- Last gear of a hollow robot wrist: it turns the tool flange. Distances are along its axis from the point where it meets its mate's axis.
- Mate: an equal straight bevel, 34 teeth, module 2.25, 8 mm face, 60° pitch cone.
- Tool flange: a spigot of 55.98 mm diameter reaches in to 28 mm; its step is at 37.5 mm. Six M3 screws on a 63 mm circle, at 45, 90, 135, 225, 270 and 315°; 3 mm pins at 0 and 180°.
- Bearing inner ring: 70 mm bore, face at 36.5 mm, to be clamped through a shim of 0.2 to 0.8 mm, 0.5 mm nominal.
- A bush, 56.1 mm outside, lies from 24 to 27.5 mm, and a lip seal, 59 × 3 mm, from 21 to 24 mm.
- Peak 75 N m, 545°/s, in grease. 300 a year.

Tooth strength sets the steel. At the middle of the face the pitch radius is about 35 mm, so 75 N m gives 2,150 N and, by the Lewis formula, about 300 MPa at the root. I use quenched and tempered 42CrMo4, turn the blank, mill the teeth, harden them by induction and grind the flanks.

The rest is a short hub round a large bore:

- The bore is 56 mm, for spigot and bush alike, so one grinding pass lines them up. It opens to 59 mm at the toothed end for the lip seal.
- The hub is 76 mm in diameter. Its back presses the shim against the 70 mm bearing ring.
- A land of 69.8 mm diameter, 1 mm high, centres the shim. With the nominal shim it ends 0.5 mm short of the flange's step, so the screws clamp the bearing ring.
- Six M3 threads, 8 mm deep, draw the gear back, and two pin holes, 6 mm deep, carry torque without relying on friction.

The part in build123d (millimetres):

```python
"""Flange bevel. The two gears' axes meet at the origin and z points away from the tool flange, so the brief's distances are negative here."""

import math
from types import SimpleNamespace as Sizes
from build123d import *

def polar(radius, angle):
    return (radius * math.cos(math.radians(angle)), radius * math.sin(math.radians(angle)))


def circle_of(diameter, count, start=0.0):
    return [polar(diameter / 2, start + 360 * k / count) for k in range(count)]


WRIST_ANGLE = 60
PITCH = {3: 0.5, 4: 0.7, 5: 0.8, 6: 1.0, 8: 1.25, 10: 1.5, 12: 1.75, 16: 2.0, 20: 2.5}
TAP_DRILL = {3: 2.5, 4: 3.3, 5: 4.2, 6: 5.0, 8: 6.8, 10: 8.5, 12: 10.2, 16: 14.0, 20: 17.5}
DRILL_POINT = 140
LEAD = 0.5
BEVEL_PLAY = 0.06
BEVEL = 2.25
J6_BEVEL = Sizes(teeth=34, width=8)
BEVEL_TIP, BEVEL_ROOT = 0.9, 1.1  # in modules
J6_BEARING_Z = 36.5
J6_BEARING = (70, 86, 8)
LINER_SEAL = (54, 59, 3)
LINER_BUSH = 56
SHIM = 0.5  # nominal: a shim of 0.2 to 0.8 sets the gear's place on its axis, and the screws follow it
BEVEL_FRONT = -21
GEAR_HUB = 38
FLANGE_STEP = J6_BEARING_Z + 1
FLANGE_PIN = (3, 10)
FLANGE_PINS, FLANGE_HOLES = circle_of(63, 2), [hole for k, hole in enumerate(circle_of(63, 8)) if k % 4]
FLIP, OUTWARD = Rot(180, 0, 0), Rot(90, 0, 0)
HOME = Location()


def lift(z):
    return Pos(0, 0, z)


def broken(profile):
    """The corners of a turned profile; a third number chamfers that corner."""
    points = []
    for before, here, after in zip(profile[-1:] + profile, profile, profile[1:] + profile[:1]):
        if len(here) == 2:
            points.append(here)
            continue
        for other in (before, after):
            part = here[2] / math.dist(here[:2], other[:2])
            points.append((here[0] + (other[0] - here[0]) * part, here[1] + (other[1] - here[1]) * part))
    return points


def polygon(points, radius=0):
    with BuildSketch() as sketch:
        with BuildLine():
            Polyline(*points, close=True)
        make_face()
        if radius:
            fillet(sketch.vertices(), radius)
    return sketch.face()


def turned(profile, at=HOME, mode=Mode.ADD):
    """Revolves (radius, z) corners about the z axis of a frame."""
    revolve(at * OUTWARD * polygon(broken(profile)), Axis(at.position, Plane(at).z_dir), mode=mode)


def bored(profile, at, points=((0, 0),)):
    """Cuts a hole of this (radius, z) wall at each point of a frame."""
    tool = Solid.revolve(OUTWARD * polygon(broken([(0, profile[0][1]), *profile, *([(0, profile[-1][1])] if profile[-1][0] else [])])), 360, Axis.Z)
    add([at * Pos(*point) * tool for point in points], mode=Mode.SUBTRACT)


def drill_tip(diameter, depth, point=DRILL_POINT):
    return [(diameter / 2, -depth), (0, -depth - diameter / 2 / math.tan(math.radians(point / 2)))]


def drilled(at, points, diameter, depth, blind=False):
    bored([(diameter / 2, 0), *drill_tip(diameter, depth)[:1 + blind]], at, points)


def tapped(at, points, size, depth):
    """Blind threads, drilled three pitches deeper."""
    core = TAP_DRILL[size]
    bored([(size / 2, 0), (size / 2, -depth), (core / 2, -depth), *drill_tip(core, depth + 3 * PITCH[size])], at, points)


def flank(module, teeth, radii, backlash):
    """Angles in degrees from a tooth's middle to its 20 degree involute flank."""
    pitch = module * teeth / 2
    base = pitch * math.cos(math.radians(20))
    involute = lambda radius: math.tan(angle := math.acos(min(base / radius, 1))) - angle
    return [math.degrees((math.pi * module / 4 - backlash / 2) / pitch + involute(pitch) - involute(radius)) for radius in radii]


def bevel_point(bevel, across, above, inward=0):
    """A point of a tooth gap: across it, above the pitch cone, and inward from the heel. The cone's apex is the origin."""
    s, c = math.sin(math.radians(WRIST_ANGLE)), math.cos(math.radians(WRIST_ANGLE))
    cone = BEVEL * bevel.teeth / 2 / s
    return Vector(cone * s + above * c, across, above * s - cone * c) * (1 - inward / cone)


def bevel_flank(bevel, heights):
    """Half the gap's width at the heel, at heights above the pitch cone."""
    teeth = bevel.teeth / math.cos(math.radians(WRIST_ANGLE))
    radii = [BEVEL * teeth / 2 + height for height in heights]
    return [(radius * math.radians(180 / teeth - angle), height) for radius, height, angle in zip(radii, heights, flank(BEVEL, teeth, radii, BEVEL_PLAY))]


def bevel_crown(bevel, back, front):
    """The blank's profile over the teeth, from its back round the tips to its front face."""
    heel, toe = (bevel_point(bevel, 0, BEVEL_TIP * BEVEL, inward) for inward in (0, bevel.width))
    return [(heel.X, back), (heel.X, heel.Z), (toe.X, toe.Z), (toe.X - (toe.Z - front) / math.tan(math.radians(WRIST_ANGLE)), front)]


def bevel_teeth(bevel, phase=0):
    """Cuts the gaps of a straight bevel gear; phase in pitches, from a gap on +x."""
    wall = bevel_flank(bevel, (-BEVEL_ROOT * BEVEL, 0, (BEVEL_TIP + 0.1) * BEVEL))
    ends = []
    for inward in (-5, bevel.width + 2):
        left, right = ([bevel_point(bevel, side * across, above, inward) for across, above in wall] for side in (1, -1))
        ends.append(Wire([Edge.make_three_point_arc(*left), Edge.make_line(left[2], right[2]), Edge.make_three_point_arc(*right[::-1]), Edge.make_line(right[0], left[0])]))
    cutter = Solid.make_loft(ends, ruled=True)
    add([Rot(0, 0, 360 * (k + phase) / bevel.teeth) * cutter for k in range(bevel.teeth)], mode=Mode.SUBTRACT)


def liner_seat():
    """The mouth of a J6 bevel: a lip seal, and behind it the bore for the bush that carries the end of a hose liner."""
    seal, floor = LINER_SEAL[1] / 2, BEVEL_FRONT - LINER_SEAL[2]
    return [(seal, BEVEL_FRONT), (seal, floor), (LINER_BUSH / 2, floor)]


def flange_bevel_profile():
    """Its screws clamp the J6 bearing's inner ring through the shim; the land that centres the shim stays clear of the flange."""
    back, land, top = SHIM - J6_BEARING_Z, J6_BEARING[0] / 2 - 0.1, SHIM - FLANGE_STEP
    return [(LINER_BUSH / 2, top, LEAD), (land, top, 0.3), (land, back), (GEAR_HUB, back), (GEAR_HUB, -27), *bevel_crown(J6_BEVEL, -27, BEVEL_FRONT), *liner_seat()]


back = lift(SHIM - FLANGE_STEP) * FLIP
with BuildPart() as part:
    turned(flange_bevel_profile())
    bevel_teeth(J6_BEVEL, 0.5)
    tapped(back, FLANGE_HOLES, 3, 8)
    drilled(back, FLANGE_PINS, FLANGE_PIN[0], 6, blind=True)

result = part.part
```
